Under the nose of a crop-spraying drone, this part ties four small pumps together and hangs them, about 1.5 kg in all, from four rubber mounts with M4 studs. From its centre, the mounts stand at x ±44, y ±55 mm and the pumps' M4 threads at x ±24 and ±48, y ±27.5 mm, all square to one plane; the pumps already sit on the spigots of a common manifold, so their threads may be a few tenths of a millimetre out of place. Leads come down through a 14 mm hole in the floor, 15 mm above the part, at x 0, y -37.5; hoses begin about 75 mm either side of the centre line, spray gets in, and the yearly need is 10,000.

All the fixing points lie in one plane, so a flat plate does the job, and at this volume one stroke blanks and pierces it. I choose 5052-H32 aluminium, 2 mm thick, for its resistance to corrosion. It weighs about 76 g; steel of that thickness would weigh nearly three times as much.

The outline is 116 x 128 mm with 8 mm corners, which leaves at least 6.5 mm of metal outside the mounts' holes and stays well clear of the hoses.

The pumps must keep the positions that their spigots give them. All twelve holes are therefore 5 mm for M4 screws, so each can shift by 0.5 mm before it is tightened. A plate with close holes would push the pumps sideways on their seals. The hole for the leads is 22 mm, wider than the one above, so the wires needn't touch its edge as the pumps move on their rubber.

The model, in FreeCAD:

```python
"""Pump plate."""

import FreeCAD as App
import Part
from FreeCAD import Vector

BOTH = (1, -1)
PUMP_Y = (-280, -225)
PUMP_SCREWS_X = (24, 48)
PLATE_Y = sum(PUMP_Y) / 2
PLATE = 2
PLATE_SIZE = (116, 128)
DAMPERS = [(x * 44, PLATE_Y + y * 55) for x in BOTH for y in BOTH]
PUMP_SCREWS = [(s * x, y) for s in BOTH for x in PUMP_SCREWS_X for y in PUMP_Y]
PLATE_HOLES, PLATE_WIRE_HOLE = [(x, y - PLATE_Y) for x, y in DAMPERS + PUMP_SCREWS], 22
PLATE_HOLE = 5
WIRE_HOLES = [(0, -290), (140, -236)]  # through the floor: pump leads, radar lead

width, depth = PLATE_SIZE
piece = Part.makeBox(width, depth, PLATE, Vector(-width / 2, -depth / 2, 0))
corners = [e for e in piece.Edges if e.BoundBox.ZLength > PLATE / 2]
piece = piece.makeFillet(8, corners)

holes = [Part.makeCylinder(PLATE_HOLE / 2, PLATE + 2, Vector(x, y, -1)) for x, y in PLATE_HOLES]
holes.append(Part.makeCylinder(PLATE_WIRE_HOLE / 2, PLATE + 2, Vector(0, WIRE_HOLES[0][1] - PLATE_Y, -1)))
piece = piece.cut(holes)

result = piece
Part.show(result)
```
